160 a year, two to a truck: a bracket that holds the front of a sheet-steel bumper plate off the flat front face of an automatic truck's frame. The bumper's 3 mm top sheet lies level on the bracket. In it is a slot, 105 mm across the truck and 20 mm wide, centred 37 mm out from the frame, through which the bumper is adjusted and clamped from above, with a washer 28 mm across and 4 mm thick under the bolt's head. The sheet's rear edge stops 2 mm from the frame.

The bumper's front flange hangs down 104 mm out from the frame, and there is 43 mm of depth under the sheet. Somebody will stand on it sooner or later, so allow 1 kN downward on each bracket, 110 mm from the frame.

A flat plate gives the bumper sheet a level seat and needs no folding. It is laser-cut from 12 mm S235 and welded edge-on to the frame, so it also has enough thickness for a thread: one M10 hole, 37 mm out, under the middle of the slot. The bolt goes in from above and no nut has to be held.

The arm is 40 mm wide and 95 mm long, which stops 9 mm short of the flange. From the bolt inward it widens to 90 mm, for a longer weld where the moment is greatest. The weakest section is at the hole, with 30 mm of width left: 1,000 N × 73 mm / 720 mm³ = 101 MPa, well under the yield of S235. The tip's corners are rounded at 8 mm.

The upper edge at the frame has a 5 mm bevel at 45 degrees along its 90 mm; the weld there is filled and ground flush, and a 5 mm fillet goes underneath. A square edge would spoil the level seat: a 5 mm fillet weld on top would stand 3 mm high where the bumper's sheet ends, 2 mm from the frame. The upper weld can't be left out, because it takes the pull when somebody stands on the bumper.

The model, in OpenSCAD:

```openscad
// Bumper arm. Carries the bumper plate
//
// Drawn about x = 0, though the two arms and their slots lie at x = -215 and 215 on the truck.
// The frame's face is at y = -590, the arm points to -y, and its top is z = 0.

$fn = 96;

PLATE_T = 12;
FRAME_FRONT = -590;
BUMPER_SLOT = [215, -627];
WELD_BEVEL = 5;  // the upper weld fills it and is ground flush, under the bumper's sheet

TIP = -685;
TIP_R = 8;
TIP_HALF_W = 20;
FRAME_HALF_W = 45;
HOLE_D = 10;
eps = 0.01;

module outline() {
    // rounded tip
    hull()
        for (side = [-1, 1])
            translate([side * (TIP_HALF_W - TIP_R), TIP + TIP_R])
                circle(r = TIP_R);

    // straight arm, flared towards the frame
    polygon([
        [TIP_HALF_W, TIP + TIP_R],
        [TIP_HALF_W, BUMPER_SLOT[1]],
        [FRAME_HALF_W, FRAME_FRONT],
        [-FRAME_HALF_W, FRAME_FRONT],
        [-TIP_HALF_W, BUMPER_SLOT[1]],
        [-TIP_HALF_W, TIP + TIP_R]
    ]);
}

module weld_bevel() {
    rotate([90, 0, 90])
        linear_extrude(height = 100, center = true)
            polygon([
                [FRAME_FRONT + eps, eps],
                [FRAME_FRONT - WELD_BEVEL - eps, eps],
                [FRAME_FRONT + eps, -WELD_BEVEL - eps]
            ]);
}

difference() {
    translate([0, 0, -PLATE_T])
        linear_extrude(height = PLATE_T)
            outline();

    translate([0, BUMPER_SLOT[1], -PLATE_T - 1])
        cylinder(d = HOLE_D, h = PLATE_T + 2);

    weld_bevel();
}
```
